- Front side of a sliding carrier that holds one free-running wheel under a pipe.
- Datum: the wheel's axis. The wheel is 152 mm in diameter; its axle is 20 mm and doesn't turn.
- The carrier hangs between two beam plates 106 mm apart and rides on rails whose top is at −53. Bars 12 mm thick on the carrier's outer sides rest on them.
- End plates, 5 mm thick, close the carrier at ±80 along the beam, from −117 to −23.
- A 16 mm pin locks it to the beam at −92, 45 mm from the axis toward the beam's middle. The same carrier must serve on the left or right.
- The pipe may touch only the wheel. The smallest, 60 mm, lies with its centre 88 mm to the side and 59 mm up.
- Half the wheel's 10.3 kN comes here, 30° off the upright.
- 900 a year.

A flat plate does the whole job, so it is laser-cut from 6 mm S355. The axle presses on its hole with 5,150 N / (20 × 6 mm²) = 43 MPa, and the pin, with half of 5.1 kN, on its own with 27 MPa.

It is 160 mm wide and reaches down to −117, so the end plates meet it over their full height and 16.5 mm of steel remains under the pin holes.

There are two 17 mm pin holes, at 45 mm on both sides of the axis. Only one is used at a time; the other lets the carrier work at either end of the beam.

The top slopes from −20 at the sides to a 32 mm radius round the axle. That keeps it well inside the wheel's 76 mm radius at the crown, and about 38 mm clear of the smallest pipe at the side.

The axle hole is 20.3 mm, so the axle slides in by hand.

CAD program (build123d, mm):

```python
"""Carrier cheek."""

import math
from build123d import *

PLATE = 6
HOLE_D = 17
HOLE_Z = 533
AXLE_Z, PIN_OFFSET, CARRIER_L = 625, 45, 160
CARRIER_LOW = -117
CHEEK_EAVE = -20
PEAK_R = 32
PIN_Z = HOLE_Z - AXLE_Z
AXLE_D = 20
AXLE_SHANK, AXLE_HOLE = AXLE_D - 0.04, AXLE_D + 0.3
AXLE_FLAT = 8.3


def peak(x, y, radius):
    """Where the line from (x, y), on the right, touches the top of a circle about the origin."""
    angle = math.atan2(y, x) + math.acos(radius / math.hypot(x, y))
    return radius * math.cos(angle), radius * math.sin(angle)


flat = False

half = CARRIER_L / 2
x, y = peak(half, CHEEK_EAVE, PEAK_R)
with BuildPart() as cheek:
    with BuildSketch():
        with BuildLine():
            Polyline((-x, y), (-half, CHEEK_EAVE), (-half, CARRIER_LOW), (half, CARRIER_LOW), (half, CHEEK_EAVE), (x, y))
            ThreePointArc((x, y), (0, PEAK_R), (-x, y))
        make_face()
        Circle(AXLE_HOLE / 2, mode=Mode.SUBTRACT)
        if flat:
            with Locations((0, -AXLE_FLAT - (AXLE_HOLE - AXLE_SHANK) / 2)):
                Rectangle(AXLE_D, PLATE, align=(Align.CENTER, Align.MAX))
        with Locations((-PIN_OFFSET, PIN_Z), (PIN_OFFSET, PIN_Z)):
            Circle(HOLE_D / 2, mode=Mode.SUBTRACT)
    extrude(amount=PLATE / 2, both=True)

result = cheek.part
```
